A camera that pans and tilts looks out through this window at the bow of an underwater vehicle rated for 50 m. The window seats on a flat flange of 99 mm diameter. From it a spigot stands 14.8 mm forward: 87.6 mm across at its foot, then 86.3, with two 80 x 2 O-rings 8.7 and 12.4 mm ahead of the flange. A 1.5 mm locking cord lies 2.9 ahead of the flange, and a 2 mm key pin stands out to port at the same place. The camera turns about a point on the axis, 10.5 mm ahead of the flange, and its lens, 13 mm across at the front, reaches 31 mm from there. The camera tilts in an upright frame 58 mm wide, 63 high and 8 deep, centred on the same point, which pans 45 degrees to each side; its corners are cut off by 11 and rounded to 6. Trapped air may push outward with 0.03 MPa. It must come off with a screwdriver. We need 60 a year.

A hemisphere bears pressure evenly and lets the camera look all round. I turn it from cast acrylic rod and polish it, so the window and its seal seat are one piece with a controlled wall.

The outside radius is 48.5 and the inside 44, about a centre 1 mm ahead of the flange. As it swings, the lens's rim comes to 41.2 mm from that centre, which leaves 2.8. The frame's corners come nearer: at full pan they lie 32.3 ahead of the centre, 17.1 aside and 21.0 up or down, which is 42.1 from it and leaves 1.9. In the 4.5 mm wall, 0.5 MPa gives 0.5 x 46.25 / 9 = 2.6 MPa. At the inner end of the 86.4 mm seat the wall is thinnest, about 3.2, and the step there is rounded to 0.6, since acrylic cracks from sharp corners.

The mouth is opened to 87.8, and the cord's groove runs out in a cone, so no edge cuts the O-rings. A gate 22 wide in the rim lets the cord in and takes the screwdriver. A 2.5 mm notch fits the key.

If gate, notch and cord groove had sharp inner corners, the rim might crack from them when it is pried. So the corners at the gate's floor are rounded to 1 mm, the notch's end to 1.25, which still clears the pin by 0.25, and the groove's square corner to 0.4, which the cord clears, as its own radius is 0.75.

The part in OpenSCAD (millimetres):

```openscad
// Dome. y points aft from 2 mm behind the flange's face, x to port, z up.

$fn = 144;

LEAD_IN = 20;  // the angle of the cones that O-rings enter by
ENTRY = 0.4;  // the chamfer of each mouth
BOW_FLANGE_T = 2;
DOME_R = 48.5;
DOME_INNER_R = 44;
DOME_Y = -3;
DOME_SEAT_R = 43.2;
DOME_MOUTH_R = 43.9;
DOME_SEAT_Y = -16.8;
DOME_CORD_D = 1.5;
DOME_CORD_Y = -4.9;
DOME_GATE_W = 22;
DOME_GATE_ANGLE = 20;  // to starboard of the keel
DOME_GATE_CORNER_R = 1;  // acrylic cracks from sharp inner corners
DOME_GROOVE_CORNER_R = 0.4;

// The length of a lead-in cone.
function ramp(rise) = rise / tan(LEAD_IN);

function arc(centre, r, from, to, steps) =
    [for (i = [0:steps]) let (a = from + (to - from) * i / steps) centre + r * [cos(a), sin(a)]];

// Room for the locking cord
GROOVE_START = DOME_CORD_Y + DOME_CORD_D / 2 + 0.1;
GROOVE_END = DOME_CORD_Y - DOME_CORD_D / 2 - 0.1;
GROOVE_FLOOR = DOME_MOUTH_R + DOME_CORD_D / 2 + 0.05;
GROOVE_CONE = GROOVE_START + 0.75 * (GROOVE_END - GROOVE_START);

DOME_STEP_Y = DOME_SEAT_Y - 0.4;
DOME_STEP_R = 0.6;
DOME_OUTSIDE = concat(
    arc([0, DOME_Y], DOME_R, -90, 0, 36),
    [[DOME_R, -BOW_FLANGE_T]]
);
// A chamfered mouth that the O-rings pass unsqueezed. The cord's groove runs out in the cone to the seat, so that they meet no edge.
DOME_MOUTH = concat(
    [
        [DOME_MOUTH_R + ENTRY, -BOW_FLANGE_T],
        [DOME_MOUTH_R, -BOW_FLANGE_T - ramp(ENTRY)],
        [DOME_MOUTH_R, GROOVE_START]
    ],
    arc([GROOVE_FLOOR - DOME_GROOVE_CORNER_R, GROOVE_START - DOME_GROOVE_CORNER_R],
        DOME_GROOVE_CORNER_R, 90, 0, 6),
    [
        [GROOVE_FLOOR, GROOVE_CONE],
        [DOME_SEAT_R, GROOVE_CONE - ramp(GROOVE_FLOOR - DOME_SEAT_R)]
    ]
);
DOME_STEP = arc([DOME_SEAT_R - DOME_STEP_R, DOME_STEP_Y + DOME_STEP_R], DOME_STEP_R, 0, -90, 6);
DOME_VAULT = arc([0, DOME_Y], DOME_INNER_R, asin((DOME_STEP_Y - DOME_Y) / DOME_INNER_R), -90, 30);
DOME_NOTCH_FLOOR = DOME_CORD_Y - 1.3;
DOME_NOTCH_W = 2.5;

module shell() {
    rotate([-90, 0, 0])
        rotate_extrude()
            polygon(concat(DOME_OUTSIDE, DOME_MOUTH, DOME_STEP, DOME_VAULT));
}

// the key's notch, with a round end
module notch() {
    rotate([90, 0, 90])
        linear_extrude(2 * DOME_R)
            hull()
                for (side = [-1, 1])
                    translate([side * (-DOME_NOTCH_FLOOR - DOME_NOTCH_W / 2), 0])
                        circle(d = DOME_NOTCH_W, $fn = 96);
}

// the cord's gate, which is also the notch to pry at
module gate() {
    rotate([0, DOME_GATE_ANGLE, 0])
        translate([0, 0, -2 * DOME_R])
            linear_extrude(2 * DOME_R)
                offset(r = DOME_GATE_CORNER_R, $fn = 96)
                    square([DOME_GATE_W - 2 * DOME_GATE_CORNER_R,
                            -2 * DOME_NOTCH_FLOOR - 2 * DOME_GATE_CORNER_R], center = true);
}

difference() {
    shell();
    notch();
    gate();
}
```
